Please design the insulating barrier between the right-hand pole of a 1,000 V disconnector and the earthed steel beside it. One per switch, 3,000 a year, indoors at -60 to +40 °C.

It is clamped between a pole block and a steel side plate. Heights count from the shaft axis, depths from the mounting plate. The block is 190 mm high and starts at 8 mm depth. The side plate is equally high and covers 21 to 53 mm. Four M5 tie rods pass at depths 31 and 43 mm, 83 mm above and below; a 12 mm shaft turns at depth 32 mm. The rods have thread for at most 2.5 mm here.

Live terminal edges stand 5 mm inside the block's side face, from 56 mm depth forward. The hinge bolt's head, 46 mm below the shaft, reaches 109 mm. The moving drive is about 30 mm outside the block. Earthed metal needs 8 mm clearance.

Without a barrier, a terminal corner would be √(5² + 3²) = 5.8 mm from the side plate's edge, short of the 8 mm asked. The sheet therefore has to stand out well in front of the plate.

I take 2 mm phenolic laminate. It insulates, bears the clamping of the tie rods and fits the thread they have to spare. The outline is flat, so a router cuts it and 3,000 a year need no press tool.

The sheet starts level with the block's back and is 190 mm high there, covering the whole side plate. Its front edge lies 111 mm from the mounting plate, 2 mm past the hinge bolt's head, so that head is also screened from the drive. Towards the front the height falls to 160 mm.

Four 5.5 mm holes take the tie rods. The shaft's hole is 13 mm, which leaves 0.5 mm all round, so the sheet never acts as a bearing.

The part in OpenSCAD (millimetres):

```openscad
// Drive shield.

$fn = 96;

SIDES = [-1, 1];
SHAFT_U = 32;
SHAFT_HOLE = 13;
BLOCK_H = 190;
BLOCK_D = 48;
TIE_U = 37;
TIE_V = 83;
TIE_SPAN = 12;
TIE_HOLE = 5.5;
INSULATOR_T = 2;
SHIELD_U = 111;
CORNER_R = 2;
TERMINAL_U = SHAFT_U + BLOCK_D / 2;
BACK_U = SHAFT_U - BLOCK_D / 2;
eps = 0.01;

// An outline that is symmetric about the x axis, from its upper half.
function both_ends(half) =
    concat(half, [for (i = [len(half) - 1 : -1 : 0]) [half[i][0], -half[i][1]]]);

SHIELD = both_ends([
    [SHIELD_U, 80],
    [TERMINAL_U - 3, BLOCK_H / 2],
    [BACK_U, BLOCK_H / 2]
]);

module outline(corners, radius) {
    offset(r = radius)
        offset(delta = -radius)
            polygon(corners);
}

module insulator_holes(thickness) {
    translate([0, 0, -eps]) {
        for (s = SIDES, x = SIDES)
            translate([TIE_U + x * TIE_SPAN / 2, s * TIE_V, 0])
                cylinder(d = TIE_HOLE, h = thickness + 2 * eps);
        translate([SHAFT_U, 0, 0])
            cylinder(d = SHAFT_HOLE, h = thickness + 2 * eps);
    }
}

difference() {
    linear_extrude(height = INSULATOR_T)
        outline(SHIELD, CORNER_R);
    insulator_holes(INSULATOR_T);
}
```
